Each leaf of our window has two tall panes side by side; this rail closes the leaf above them. Two leaves make 600 a year.

Datum: mid-length, lower edge, street face. The leaf is 40 thick, and the window frame begins 72 mm above the datum. The uprights' edges stand at ±164.5. Their mortises are 12 wide at mid-thickness, 38 deep, from 12 to 50 high, and a dowel of 8 mm crosses each one 16 mm in from the upright's edge, 31 up.

The panes are centred at ±89.75, each with a clear width of 149.5. Their bed is 16 deep from the street and rises 8 above the lower edge. Between them a glazing bar enters with a tenon 14 wide, 12 thick and 24 long, at mid-thickness.

A load hung on the leaf puts 8 N m on each end joint. Painted, in the weather. The street side wants a small ornament over each pane.

I make the rail 70 mm high in mahogany, which leaves 2 mm under the frame. Its tenons are 12 mm thick, 38 high and 36 long. They stop 20 mm below the top edge, so the uprights keep solid wood above the mortises at their ends. An 8 mm hole through each tenon lets the dowel lock the joint if the glue ever gives.

The router cuts the tenons with a disc cutter in two clampings, both cheeks from one zero. It also runs the glass rebate, 8 x 16 mm, straight from shoulder to shoulder. A mortise 26 mm deep takes the glazing bar, with its corners drilled out for the square tenon.

The ornament is a small ogee peak above each pane: 12 mm high, 6 deep and about 49 wide. Its flanks have a 30 mm radius, and the point keeps a 1.5 mm radius because a round cutter makes it. It is shallower than the rebate, so the glass keeps its full bed behind it.

CAD program (CadQuery, mm):

```python
"""Top rail."""

from math import acos, cos, sin, sqrt
import cadquery as cq

SIDES = LEFT, RIGHT = -1, 1  # the rail's two ends
THICK = 40  # of the leaf, and so of this rail
EASE = 1.5  # radius on the edges of planed stock
FIT, GAP = 0.2, 2  # play of a glued joint; room round a leaf
TENON_T, TENON_L, SHOULDER, RELISH = 12, 36, 12, 20
CORNER_D, CORNER_IN = 5, 1.5  # drilled mortise corners let the square tenon in
DOWEL_D = 8
DOWEL_IN = 16
MID = THICK / 2
TENON_Y = MID - TENON_T / 2, MID + TENON_T / 2
FRAME_W = 1010
JAMB = 35
REBATE = 12
CLEAR_X = FRAME_W / 2 - JAMB
REBATE_X = CLEAR_X + REBATE
STILE, RAIL = 78, 70
LAP = 10
FIELD = REBATE_X - GAP - 2 * STILE + LAP / 2
TENON_Z = SHOULDER, RAIL - RELISH
GLAZING_BAR = 30
PEAK_H, PEAK_R, PEAK_DEPTH = 12, 30, 6  # the small ogee peak in the top rail over each pane
PEAK_TIP = 1.5  # its point keeps the cutter's radius
LEDGE = 8
LEDGE_Y = 16
BAR_TENON = 24
RIB = GLAZING_BAR - 2 * LEDGE
SIGHT_W = (FIELD - GLAZING_BAR) / 2
PANE_X = (GLAZING_BAR + SIGHT_W) / 2
PEAK_HALF = sqrt((PEAK_R + PEAK_TIP) ** 2 - (PEAK_R + PEAK_TIP - PEAK_H) ** 2)


def block(xs, ys, zs):
    """A square-sided rebate, groove or tenon between three pairs of faces."""
    return cq.Workplane("XY", origin=(xs[0], ys[0], zs[0])).box(
        xs[1] - xs[0], ys[1] - ys[0], zs[1] - zs[0], centered=False
    )


def mortise(at, length, width, depth):
    mouth = cq.Workplane("XY", origin=at)
    corners = (
        mouth.rarray(length + FIT - 2 * CORNER_IN, width + FIT - 2 * CORNER_IN, 2, 2)
        .circle(CORNER_D / 2)
        .extrude(depth)
    )
    return mouth.rect(length + FIT, width + FIT).extrude(depth).union(corners)


def peak(x):
    turn = acos((PEAK_R + PEAK_TIP - PEAK_H) / (PEAK_R + PEAK_TIP))
    joint_x = PEAK_TIP * sin(turn)
    joint_z = PEAK_H - PEAK_TIP + PEAK_TIP * cos(turn)
    flank_x = PEAK_HALF - PEAK_R * sin(turn / 2)
    flank_z = PEAK_R - PEAK_R * cos(turn / 2)
    return (
        cq.Workplane("XZ", origin=(x, 0, LEDGE))
        .moveTo(-PEAK_HALF, -LEDGE)
        .lineTo(-PEAK_HALF, 0)
        .threePointArc((-flank_x, flank_z), (-joint_x, joint_z))
        .threePointArc((0, PEAK_H), (joint_x, joint_z))
        .threePointArc((flank_x, flank_z), (PEAK_HALF, 0))
        .lineTo(PEAK_HALF, -LEDGE)
        .close()
        .extrude(-PEAK_DEPTH)
    )


dowel_holes = (
    cq.Workplane("XZ", origin=(0, TENON_Y[1], sum(TENON_Z) / 2))
    .pushPoints([(s * (FIELD / 2 + DOWEL_IN), 0) for s in SIDES])
    .circle(DOWEL_D / 2)
    .extrude(TENON_T)
)

result = (
    cq.Workplane("XY")
    .box(FIELD, THICK, RAIL, centered=(True, False, False))
    .edges("|X")
    .fillet(EASE)
    .union(block((-FIELD / 2 - TENON_L, FIELD / 2 + TENON_L), TENON_Y, TENON_Z))
    .cut(dowel_holes)
    .cut(block((-FIELD / 2, FIELD / 2), (0, LEDGE_Y), (0, LEDGE)))
    .cut(mortise((0, MID, 0), RIB, TENON_T, BAR_TENON + GAP))
)
for s in SIDES:
    result = result.cut(peak(s * PANE_X))
```
